Needed: a small wheel with which one hand sets the height of a gauge's drive arm, 4 mm a turn, over 60 mm. Datum: the shoulder of the vertical screw that it sits on, z 0.

- Screw end: 11.97 in diameter, up to z 22, with a flat 5 mm from the axis that starts at z 3.
- Torque: up to 0.3 N m.
- A bought-in or turned crank handle, 15 in diameter with an M5 thread in its end, stands on top for quick winding. It is held from below by an M5 screw with a lock washer.
- Screw heads on the rising nut come within 2.4 mm of z 0, out to a radius of 22.3.
- A shelf stands 85 mm behind the axis; leave room for fingers.
- Indoor use, 60 a year.

0.3 N m at a crank radius of 23 mm asks only 13 N of the hand, so a wheel of 63 mm is enough and leaves more than 50 mm to the shelf. It is turned from 6061-T6 in one piece: no tool to pay for, and metal threads for the set screw.

A hub, 35 in diameter and 18 high, sits on the shoulder. The 15 mm thick rim begins above it, clear of the rising screw heads. The 12 mm bore is blind and 24 deep, 2 mm deeper than the journal's end, so the hub seats on the shoulder and the top stays closed.

The M5 set screw enters at z 9, well onto the flat, with 11.5 mm of thread in the hub wall.

The crank's screw head lies in a counterbore 10 wide and 9 deep under the rim. At 23 mm radius it misses the hub by 0.5 mm and leaves 3.5 mm to the rim's edge.

The part in build123d (millimetres):

```python
"""Handwheel."""

import math
from build123d import *

X = Vector(1, 0, 0)
Z = Vector(0, 0, 1)
EDGE = 1
DRILL_POINT = 140
WHEEL_HUB_D = 35
WHEEL_HUB_H = 18
WHEEL_D = 63
WHEEL_T = 15
WHEEL_SET_Z = 9
WHEEL_BORE = 12
WHEEL_BORE_L = 24
CRANK_R = 23
CRANK_ANGLE = 165
CRANK_SINK = 9
CLEAR = {3: 3.4, 4: 4.5, 5: 5.5, 6: 6.6, 8: 9}
COUNTERBORE = {3: 6.5, 4: 8, 5: 10, 6: 11, 8: 14}
ON_BASE = (Align.CENTER, Align.CENTER, Align.MIN)


def facing(point, way, across=None):
    """The place at point whose z is way and whose x is across."""
    return Plane(origin=point, x_dir=across, z_dir=way).location


def polar(radius, angle, z=0):
    return Vector(radius * math.cos(math.radians(angle)), radius * math.sin(math.radians(angle)), z)


def boss(point, way, diameter, length, mode=Mode.ADD):
    with Locations(facing(point, way)):
        Cylinder(diameter / 2, length, align=ON_BASE, mode=mode)


def bore(point, way, diameter, depth):
    boss(point, way, diameter, depth, Mode.SUBTRACT)


def drilled(point, way, diameter, depth):
    """A blind hole that ends in the drill's point."""
    bore(point, way, diameter, depth)
    with Locations(facing(Vector(point) + way * depth, way)):
        Cone(diameter / 2, 0, diameter / 2 / math.tan(math.radians(DRILL_POINT / 2)), align=ON_BASE, mode=Mode.SUBTRACT)


def counterbored(point, way, thread, sink, depth):
    bore(point, way, CLEAR[thread], depth)
    bore(point, way, COUNTERBORE[thread], sink)


def rim(builder, axis, end):
    """The outer edges of the first (0) or last (-1) face along an axis."""
    return builder.faces().filter_by(axis).sort_by(axis)[end].outer_wire().edges()


with BuildPart() as wheel:
    boss((0, 0, WHEEL_HUB_H), Z, WHEEL_D, WHEEL_T)
    chamfer(wheel.edges().filter_by(GeomType.CIRCLE), EDGE)
    boss((0, 0, 0), Z, WHEEL_HUB_D, WHEEL_HUB_H)
    chamfer(rim(wheel, Axis.Z, 0), EDGE)
    drilled((0, 0, 0), Z, WHEEL_BORE - 0.2, WHEEL_BORE_L + 1)
    bore((0, 0, 0), Z, WHEEL_BORE, WHEEL_BORE_L)
    bore((0, 0, WHEEL_SET_Z), X, 5, WHEEL_HUB_D / 2)
    counterbored(polar(CRANK_R, CRANK_ANGLE, WHEEL_HUB_H), Z, 5, CRANK_SINK, WHEEL_T)

result = wheel.part
```
